A robot's last reducer needs a standard face for tools.

- Tool side: ISO 9409-1-40-4-M6, with a Ø50 outer and a Ø25 inner pilot, four M6 on Ø40 at 45°, and a Ø6 pin on the same circle at 0°.
- Datum: the reducer's output face, Ø45, with a centring recess of Ø23 × 1 mm.
- Eight M3 threads lie on Ø34, the first at 22.5°. A Ø3 diamond pin at 180° on that circle, relieved toward and away from the centre, stands 4 mm out.
- A Ø18 input shaft stands 1 mm past the face and turns at over 5,000 rpm.
- Outside the output, the fixed housing lies 1 mm below the face.
- A Ø4 gauge pin enters from the side at 270°, 6 mm above the datum, to zero the axis.
- Peak loads: 23 N m in twist and 29 N m in bending, with a 6 kg tool.
- The tool face may stand up to 15 mm from the datum.
- Tools are changed often; 800 a year.

Tools are screwed on and off here, so the M6 threads and pilots are in C45 steel; aluminium would wear. The part is a disc, turned and then drilled.

It is Ø50 × 12 mm. The M6 threads run right through, two diameters long. A Ø22.98 spigot, 0.9 mm high, centres it on the reducer, and a Ø19 bore clears the spinning shaft by 0.5 mm. The Ø25 pilot is 6 mm deep.

The eight M3 heads must lie below the tool face, so they sit in Ø6 counterbores with 6 mm of steel under them. At about 3.8 kN each, friction holds 8 × 3.8 × 0.15 × 17 = 78 N m against the 23 N m peak.

The reducer's pin enters a Ø3.02 hole and only sets the angle. The tool's pin gets a Ø6 reamed hole 7 mm deep, and the gauge a Ø4 hole in the rim.

CAD program (CadQuery, mm):

```python
"""Tool flange. ISO 9409-1-40-4-M6."""

import cadquery as cq

LEAD_IN = 0.5  # chamfer on seats
SLIP = 0.02  # over a small pin, in the hole that slides onto it
FLANGE_ZERO_PIN = 4
CLEARANCE = 3.4  # M3

# strain wave reducer, high-torque hollow unit 14, 50 to 1, 7 N m, bore 14
TWIST_GEAR_SHAFT, TWIST_GEAR_OUT_PCD, TWIST_GEAR_OUT_COUNT = 18, 34, 8
TWIST_PIN = 3
TOOL_D, TOOL_T, TOOL_PILOT, TOOL_PCD, TOOL_PIN = 50, 12, 25, 40, 6  # ISO 9409-1-40-4-M6
TOOL_PIN_IN = 7

TOOL_SPIGOT, TOOL_BORE, TOOL_SEAT = TWIST_GEAR_SHAFT + 4.98, TWIST_GEAR_SHAFT + 1, 6
TOOL_OUTSIDE = [(TOOL_SPIGOT / 2, -0.9), (TOOL_SPIGOT / 2, 0), (TOOL_D / 2, 0), (TOOL_D / 2, TOOL_T - LEAD_IN), (TOOL_D / 2 - LEAD_IN, TOOL_T)]
TOOL_INSIDE = [(TOOL_PILOT / 2 + LEAD_IN, TOOL_T), (TOOL_PILOT / 2, TOOL_T - LEAD_IN), (TOOL_PILOT / 2, TOOL_T - 6), (TOOL_BORE / 2, TOOL_T - 6), (TOOL_BORE / 2, -0.9)]

flange = (
    cq.Workplane("XZ")
    .polyline(TOOL_OUTSIDE + TOOL_INSIDE)
    .close()
    .revolve(360, (0, 0, 0), (0, 1, 0))
)

flange = (
    flange.copyWorkplane(cq.Workplane("XY", origin=(0, 0, TOOL_T)))
    # Output screws and their seats
    .polarArray(TWIST_GEAR_OUT_PCD / 2, 22.5, 360, TWIST_GEAR_OUT_COUNT)
    .cboreHole(CLEARANCE, 6, TOOL_T - TOOL_SEAT)
    # Tool screws
    .polarArray(TOOL_PCD / 2, 45, 360, 4)
    .hole(6)
    # Tool pin, reamed
    .pushPoints([(TOOL_PCD / 2, 0)])
    .cboreHole(TOOL_PIN - 0.2, TOOL_PIN, TOOL_PIN_IN, TOOL_PIN_IN + 1)
    # Output pin, reamed
    .pushPoints([(-TWIST_GEAR_OUT_PCD / 2, 0)])
    .hole(TWIST_PIN + SLIP)
)

# J6 zeroing hole, reamed
# for one pin of the gauge; its other pin enters a hole in the wrist body, which carries the reducer
flange = (
    flange.copyWorkplane(cq.Workplane("XZ", origin=(0, -TOOL_D / 2, TOOL_T / 2)))
    .pushPoints([(0, 0)])
    .cboreHole(FLANGE_ZERO_PIN - 0.2, FLANGE_ZERO_PIN, 5, 6)
)

result = flange
```
